A prosthetic thumb is built round its own gearmotor, and two shells clasp that drive. Yours is the half below z = 0.5. Datum: the flexion axis, lying along z; x to the tip, y to the nail.

- Drive case: x = -11 to 13, y = 2.5 to 13.3, but up to 17 from x = 8.5 on, z = ±7. Out of its open top stand a turning worm, to y = 13.5 between x = -4 and 4, and a screw's head, to y = 16.7 from x = 6.9 on; the shell must clear both. Below y = 2.5 it is rounded about the axis, at most 8.5 mm in radius. It has a hole 6.1 mm across and 2.3 deep at x = 3.5, y = 8.8 in its z = -7 face.
- Gearmotor: along x at y = 10 from x = 13, 34 long and 12 mm across, but 12.8 mm over its first 4.5 mm. Only the first 12 mm, the gearhead, may be loaded. Its lead leaves at the far end.
- Other shell: three 1.7 mm tapping screws at x/y 22/2, 22/18 and 58/6.5.
- A bracket arm, 4.6 mm in radius, turns beside the case about the axis.
- A soft tip is stretched on from a slanting seam: x = 17 up to y = 4, then back to x = 2.8 at y = 21. The outer surface is supplied.
- A soft bellows, the boot, joins palm and thumb. Its cuff sits in a groove round both shells, 1.2 mm wide and 1.5 mm deep in this one's face, which runs from about x = 5 at y = 5 to x = -3 at y = 21.

The pad, at x = 65, takes 25 N. 200 a year.

The 25 N at the pad acts 40 mm beyond the gearhead, about 1 N·m, and has to reach the case without bending the motor. The shell therefore fits closely round the case and has a 12.3 mm bore over the gearhead. Behind that the bore opens to 12.9 mm, clear of motor and encoder.

A 6 mm peg, 2 mm long, enters the case's hole and stops the shell from sliding off when the thumb is pulled. A window takes away all below y = 5 from the hand's end to x = 11, and 5.6 mm round the axis, which leaves the bracket's arm 1 mm.

Beyond the slanting seam the outside drops to a slimmer bone that the soft tip grips. A slot behind the motor turns its lead toward the other shell.

PA12 powder printing suits 200 a year, which would hardly pay for a mould. The rooms all open toward the other shell, so a mould would need no slides. Three 1.3 mm pilot holes, 4.8 mm deep, take the screws. The shell is smoothed and painted.

The model, in CadQuery:

```python
"""Front thumb shell."""

import math
import cadquery as cq

OPPOSITION_AT = (21, -22.5, 57)
THUMB_HEADING = -15  # the thumb's plane, about z from the palm's
FLEXION_OUT, FLEXION_UP = 24, 10  # flexion axis from the axis on which the thumb swings across the palm
THUMB_LEAN = 38
THUMB_ROWS = [
    (-10, -1.2, 18.6, -10.4, 10.4, 3.2),
    (1, -1.2, 21.3, -11.3, 11.3, 3.2),
    (17, -1.4, 21.4, -11, 11, 3.2),
    (32, -1.1, 20.9, -10.7, 10.7, 3),
    (42, -0.3, 20.4, -10.4, 10.4, 2.7),
    (47, -0.7, 19.9, -10.2, 10.2, 2.6),
    (52, -3.2, 17.5, -10, 10, 2.5),
    (57, -5.7, 14.6, -9.7, 9.7, 2.4),
    (62, -6.4, 11.7, -9, 9, 2.3),
    (66.7, -5.1, 8.5, -7.4, 7.4, 2.1),
    (69.8, -3, 5.8, -5, 5, 2),
    (71.4, -0.8, 3.2, -2.4, 2.4, 2),
    (71.8, 0.5, 1.8, -0.8, 0.8, 2),
]
THUMB_SEAM = [(17.2, -5), (17, 4), (-0.5, 25)]
THUMB_FACET = [(-12, -10.75), (50, -10.2)]  # x, z of the flat on the thumb's side
BOOT_RIM_FRONT, BOOT_RIM_BACK, BOOT_RIM_LEAN = (48.9, -43.2, 64.6), (55.7, -17.6, 64.6), -26
BOOT_WALL = 1.2
CUFF_GROOVE = (1.5, 0.7)
MOTOR_D = 12
MOTOR_L = 34
MOTOR_FLANGE_D = 12.8
MOTOR_FLANGE = 4.5
MOTOR_WALL = 4.5
MODULE = 0.5
TEETH = 28
WORM_D = 6
CENTRES = (MODULE * TEETH + WORM_D) / 2
CASE_W = 14
CAVITY_L = 17
CASE_X, CASE_Y, FAR_WALL_Y = (-11, CAVITY_L / 2 + MOTOR_WALL), (2.5, 17), 13.3
ARM_R = 4.6
PEG_D, PEG_L, PEG_AT, HEEL_X, GEARHEAD_L = 6, 2, (3.5, 8.8), -4.6, 12  # where the thumb's shells bear on its drive
THUMB_BONE_ROWS = [
    (-1, -0.3, 20.4, -10.1, 10.1, 3.2),
    (17, -0.2, 20.2, -9.8, 9.8, 3.2),
    (32, 0.1, 19.7, -9.5, 9.5, 3),
    (42, 0.8, 19.2, -9.1, 9.1, 2.7),
    (47, 1, 18.4, -8.9, 8.9, 2.6),
    (52, 1.1, 15.8, -8.4, 8.4, 2.5),
    (58, 1.3, 12, -7.3, 7.3, 2.3),
    (63, 2, 8, -4.5, 4.5, 2),
    (64.5, 3.5, 5.5, -1.5, 1.5, 2),
]
THUMB_STEP = 0.35
THUMB_SPLIT = 0.5
THUMB_WINDOW = [(-12, -8), (11, -8), (11, 0.8), (16.2, 0.8), (16.2, 5), (-12, 5)]
THUMB_SCREWS = [(22, 2), (22, 18), (58, 6.5)]
LEAD_BUNDLE_D = 2.5


def section(x, y0, y1, z0, z1, power, mid):
    """The outline across X at x: y0 to y1 wide at height mid, z0 to z1 high. power: 2 an ellipse, 6 nearly square."""
    y, half, edges = (y0 + y1) / 2, (y1 - y0) / 2, []
    for high in (z1 - mid, z0 - mid):
        turns = [k * math.pi / 400 for k in range(401)]
        rise = [abs(math.sin(t)) ** (2 / power) if 0 < k < 400 else 0 for k, t in enumerate(turns)]
        fine = [cq.Vector(x, y + half * math.copysign(abs(math.cos(t)) ** (2 / power), math.cos(t)), mid + high * r) for t, r in zip(turns, rise)]
        run = [0]
        for a, b in zip(fine, fine[1:]):
            run.append(run[-1] + (b - a).Length)
        points = [fine[0]]
        for k in range(1, 12):
            s = run[-1] * k / 12
            i = sum(r <= s for r in run) - 1
            points.append(fine[i] + (fine[i + 1] - fine[i]) * ((s - run[i]) / (run[i + 1] - run[i])))
        points.append(fine[-1])
        ways = [cq.Vector(0, 0, way * high).normalized() * (run[-1] / 12) for way in (1, -1)]
        edges.append(cq.Edge.makeSpline(points, tangents=ways, parameters=list(range(13)), scale=False))
    return cq.Wire.assembleEdges(edges)


def even(rows, count):
    """Rows at even steps, on curves that pass through the given ones and never overshoot them."""
    flat = [(*r, (r[3] + r[4]) / 2) for r in rows]
    steps = [math.hypot(b[0] - a[0], max(abs(v - u) for u, v in zip(a[1:5], b[1:5]))) for a, b in zip(flat, flat[1:])]
    rates = [[(v - u) / h for u, v in zip(a, b)] for a, b, h in zip(flat, flat[1:], steps)]
    slopes = [rates[0], *([2 * p * q / (p + q) if p * q > 0 else 0 for p, q in zip(a, b)] for a, b in zip(rates, rates[1:])), rates[-1]]
    out = []
    for i in range(count):
        s, k = i * sum(steps) / (count - 1), 0
        while k < len(steps) - 1 and s > steps[k]:
            s, k = s - steps[k], k + 1
        t, h = s / steps[k], steps[k]
        out.append([(1 + 2 * t) * (1 - t) ** 2 * a + t * (1 - t) ** 2 * h * p + t * t * (3 - 2 * t) * b + t * t * (t - 1) * h * q
                    for a, b, p, q in zip(flat[k], flat[k + 1], slopes[k], slopes[k + 1])])
    return out


def inset(rows, wall):
    """The rows of the surface that lies one wall inside; the first stays on its station."""
    out = []
    for k, row in enumerate(rows):
        a, b = rows[max(k - 1, 0)], rows[min(k + 1, len(rows) - 1)]
        flare = [(b[i] - a[i]) / (b[0] - a[0]) * (-1) ** i for i in range(1, 5)]
        shift = wall * math.sin(sum(map(math.atan, flare)) / 4) * bool(k)
        sides = [row[i] + (-1) ** i * (s * shift - wall * math.hypot(1, s)) for i, s in zip(range(1, 5), flare)]
        out.append((row[0] + shift, *sides, *row[5:]))
    return out


def body(rows, wall=0.0, count=20):
    """A smooth solid through the rows, or the room one wall inside it."""
    return cq.Workplane(obj=cq.Solid.makeLoft([section(*r) for r in inset(even(rows, count), wall)]))


def slab(x0=-200, x1=200, y0=-200, y1=200, z0=-200, z1=300):
    """A box between the given limits."""
    return cq.Workplane("XY").box(x1 - x0, y1 - y0, z1 - z0, centered=False).translate((x0, y0, z0))


def thumb_body(wall=0.0):
    return body(THUMB_ROWS, wall, 28)


SWIVEL = cq.Location(cq.Vector(*OPPOSITION_AT), cq.Vector(0, 0, 1), THUMB_HEADING)
THUMB = (
    SWIVEL
    * cq.Location(cq.Vector(FLEXION_OUT, 0, FLEXION_UP), cq.Vector(1, 0, 0), -90)
    * cq.Location(cq.Vector(0, 0, 0), cq.Vector(0, 0, 1), THUMB_LEAN - 90)
)


def below_seam():
    """All of the thumb that lies nearer the hand than the rim of its soft tip."""
    outline = [*THUMB_SEAM, (-30, THUMB_SEAM[-1][1]), (-30, THUMB_SEAM[0][1])]
    return cq.Workplane("XY").polyline(outline).close().extrude(40, both=True)


def beside_facet(depth=0.0):
    """All that lies outside the flat on the thumb's side, or outside a plane that much under it."""
    outline = [*((x, z + depth) for x, z in THUMB_FACET), *((x, z - 5) for x, z in THUMB_FACET[::-1])]
    return cq.Workplane("XZ").polyline(outline).close().extrude(40, both=True)


def boot_rim():
    front, back = cq.Vector(*BOOT_RIM_FRONT), cq.Vector(*BOOT_RIM_BACK)
    across = (back - front).normalized()
    normal = cq.Vector(across.y, -across.x, -math.tan(math.radians(BOOT_RIM_LEAN)))
    return cq.Location(cq.Plane((front + back) * 0.5, across, normal))


def beyond_rim(start, end):
    """A slice of the thumb, between two distances from the boot's rim."""
    rim = cq.Plane(THUMB.inverse * boot_rim())
    return cq.Workplane(rim).workplane(offset=start).rect(80, 80).extrude(end - start)


def cuff_seat():
    """What stands within the floor of the cuff's groove."""
    front, rear = CUFF_GROOVE
    return thumb_body(THUMB_STEP + (front + rear) / 2).translate((0, 0, (front - rear) / 2))


def thumb_shells():
    """The shell's outside, with the rooms for drive and lead; it bears on case and gearhead, and clears motor and encoder."""
    play, face = 0.15, CASE_X[1]
    shells = (
        thumb_body(THUMB_STEP)
        .intersect(below_seam())
        .cut(beside_facet(THUMB_STEP).intersect(beyond_rim(0, 40)))
        .union(body(THUMB_BONE_ROWS))
        .cut(beyond_rim(-BOOT_WALL, 0).cut(cuff_seat()))
    )
    for start, roof in ((-20, FAR_WALL_Y), (HEEL_X, CASE_Y[1] + play)):
        shells = shells.cut(slab(start, face + play, CASE_Y[0] - play, roof, -CASE_W / 2 - 0.05, CASE_W / 2 + 0.05))

    for start, radius, length in (
        (face + GEARHEAD_L, MOTOR_D / 2 + 3 * play, MOTOR_L - GEARHEAD_L + 0.5),
        (face, MOTOR_D / 2 + play, GEARHEAD_L),
        (face, MOTOR_FLANGE_D / 2 + play, MOTOR_FLANGE + 0.5),
    ):
        shells = shells.cut(cq.Workplane("YZ", origin=(start, CENTRES, 0)).circle(radius).extrude(length))

    shells = shells.cut(cq.Workplane("XY").polyline(THUMB_WINDOW).close().extrude(20, both=True))
    shells = shells.cut(cq.Workplane("XY").circle(ARM_R + 1).extrude(20, both=True))

    # the lead's way, which clamps it at its mouth
    turn, roof, half = face + MOTOR_L + 7, CASE_W / 2 + LEAD_BUNDLE_D, LEAD_BUNDLE_D / 2 + 0.05
    lead_way = (
        cq.Workplane("XZ", origin=(0, CENTRES, 0))
        .polyline([(-12, 0), (turn - 8, 0), (turn - 8, -4), (turn, -4), (turn, roof), (-12, roof)])
        .close()
        .extrude(half, both=True)
    )
    peg = cq.Workplane("XY", origin=(*PEG_AT, -CASE_W / 2 - 0.1)).circle(PEG_D / 2).extrude(PEG_L)
    return shells.cut(lead_way).union(peg)


screw_holes = (
    cq.Workplane("XY", origin=(0, 0, THUMB_SPLIT))
    .pushPoints(THUMB_SCREWS)
    .circle(1.3 / 2)
    .extrude(-4.8)
)
shell = thumb_shells().intersect(slab(z1=THUMB_SPLIT)).cut(screw_holes)

result = shell
```
